- Job: one of two opposed guides that stop an actuator's piston from turning as it slides.
- Datum: the tube's axis and its rear end.
- Aluminium tube, 247.4 mm long, closed at both ends by flat blocks. This part lies in a channel 14.3 mm wide, between 19.85 and 24.15 mm from the axis, open to the bore through an 11.2 mm mouth. It is bedded there in adhesive over its whole length, on a mandrel that holds both guides opposite each other.
- Bronze key on the piston: 9.94 mm wide, 21.94 long with round ends, its top 22.3 mm from the axis. Its middle travels between 55.5 and 222 mm, and it presses sideways with 87 N, either way.
- At assembly the key enters blind from the end of the tube.
- On one side a 10.3 mm hole in the tube, 57 mm from the rear end, lets a grease nozzle in from outside; grease must reach the key. Both guides are to be the same part.
- Greased, indoors. 600 a year.

The key rubs on a flank only about 2 mm high, so the track has to be harder than the key and straight over its whole length. I use bright 42CrMo4 flat bar, 14 × 4 mm, at its delivered 30 HRC or so. Hardening after milling could bend a strip this thin. So could the slot itself, cut from one face of cold-drawn bar, so the bar is ordered stress-relieved after drawing.

The only long cut is a slot 10 mm wide and 2.5 deep. It leaves 0.06 mm of play across the key, 0.2 mm over its top and a 1.5 mm floor. At 87 N on 12 × 2 mm of straight flank the pressure is 3.6 MPa.

Each end of the slot flares by 0.8 mm a side over 3 mm, so the key finds its way in unseen. A 7 mm hole through the floor lines up with the tube's grease hole. At 246.8 mm long, the track stays 0.3 mm short of each block and never holds the tube's joints open.

The model, in CadQuery:

```python
"""Key track. Lies on its back at x = 0, with the slot toward -x. The slot flares at its ends to take the key in.

In the tube, x = 0 lies 24 mm from the axis, and z = 0, the track's rear end, 0.3 mm inside the tube's rear end.
"""

import cadquery as cq

STROKE = 152.4
SWITCH_MARGIN, RUN_OUT = 1, 6  # from each end of the stroke to its limit switch, and on to the bumper
OVERTRAVEL = SWITCH_MARGIN + RUN_OUT  # lowering the rated load at full speed, the rod stops 4.2 past the switch, 5 ms of delay included
BLOCK_T = 25.4
SPIGOT_L = 3
TRACK_W = 14
TRACK_T = 4
TRACK_END_PLAY = 0.3
KEYWAY_W, KEYWAY_DEPTH, FLARE_L, FLARE_W = 10, 2.5, 3, 0.8
NOZZLE_D = 7  # the grease gun's way through the track's floor
NUT_L = 31
NUT_SEAT_L = 14
WEB_L = 10
WEB_REAR = NUT_L + NUT_SEAT_L
PISTON_L = WEB_REAR + WEB_L
FITTING_Z = 21
GREASING_AT = 16  # how far the piston has moved out when its grease fitting lies behind the tube's grease hole
BUMPER_T = 10
SLEEVE_FLANGE_T = 3
PISTON_IN = BLOCK_T + SPIGOT_L + BUMPER_T + OVERTRAVEL
ROD_IN = PISTON_IN + PISTON_L
FRONT_BLOCK_AT = ROD_IN + STROKE + OVERTRAVEL + BUMPER_T + SLEEVE_FLANGE_T
TUBE_L = FRONT_BLOCK_AT - BLOCK_T
GREASE_PORT_Z = PISTON_IN + FITTING_Z + GREASING_AT - BLOCK_T
TRACK_L = TUBE_L - 2 * TRACK_END_PLAY
NOZZLE_Z = GREASE_PORT_Z - TRACK_END_PLAY
KEYWAY_FLANK = [(0, KEYWAY_W / 2 + FLARE_W), (FLARE_L, KEYWAY_W / 2), (TRACK_L - FLARE_L, KEYWAY_W / 2), (TRACK_L, KEYWAY_W / 2 + FLARE_W)]

track = cq.Workplane("XY", origin=(-TRACK_T, 0, 0)).box(TRACK_T, TRACK_W, TRACK_L, centered=(False, True, False))

keyway = (
    cq.Workplane(cq.Plane(origin=(-TRACK_T, 0, 0), xDir=(0, 0, 1), normal=(-1, 0, 0)))
    .polyline([(z, -y) for z, y in KEYWAY_FLANK] + KEYWAY_FLANK[::-1])
    .close()
    .extrude(-KEYWAY_DEPTH)
)
nozzle_hole = cq.Workplane("YZ", origin=(0, 0, NOZZLE_Z)).circle(NOZZLE_D / 2).extrude(-TRACK_T)

result = track.cut(keyway).cut(nozzle_hole)
```
